- Job: keeps the inner rings of two ball bearings apart on a wheel axle of a small tracked robot.
- Axle: 20 mm diameter, turning at up to 143 rpm.
- Bearings: 20 mm bore. Their inner rings are 27 mm across at the faces, and the fixed outer rings begin at 27.2 mm.
- The outer rings sit against housing shoulders 11 mm apart. The inner rings must stand at the same distance, or the bearings are preloaded.
- An M8 screw in the axle's end clamps the whole stack with about 10 kN.
- The space lies behind a lip seal, greased and dry.
- Six axles per robot, 480 pieces a year.

The clamp load passes through this ring, so its length and its end faces matter most. It is 11 mm long, equal to the distance between the housing shoulders, so tightening the screw doesn't load the balls sideways.

The outside is 26 mm. That stays within the 27 mm inner rings, so the spacer can't rub on the fixed outer rings. The bore is 20.5 mm and slips over the axle without locating on it.

After the 0.3 mm outer chamfers, each end face has π/4 × (25.4² − 20.5²) = 177 mm². At 10 kN that is 57 MPa, which 6061-T6 carries easily, so steel isn't needed.

It is turned and bored from bar and parted off. The back is then faced in soft jaws, because a parted face isn't square enough to clamp a bearing ring.

The model, in CadQuery:

```python
"""Axle spacer."""

import cadquery as cq

AXLE_D = 20

result = (
    cq.Workplane("XY")
    .circle(26 / 2)
    .extrude(11)
    .faces("<Z or >Z")
    .edges()
    .chamfer(0.3)
    .cut(cq.Workplane("XY").circle((AXLE_D + 0.5) / 2).extrude(11))
)
```
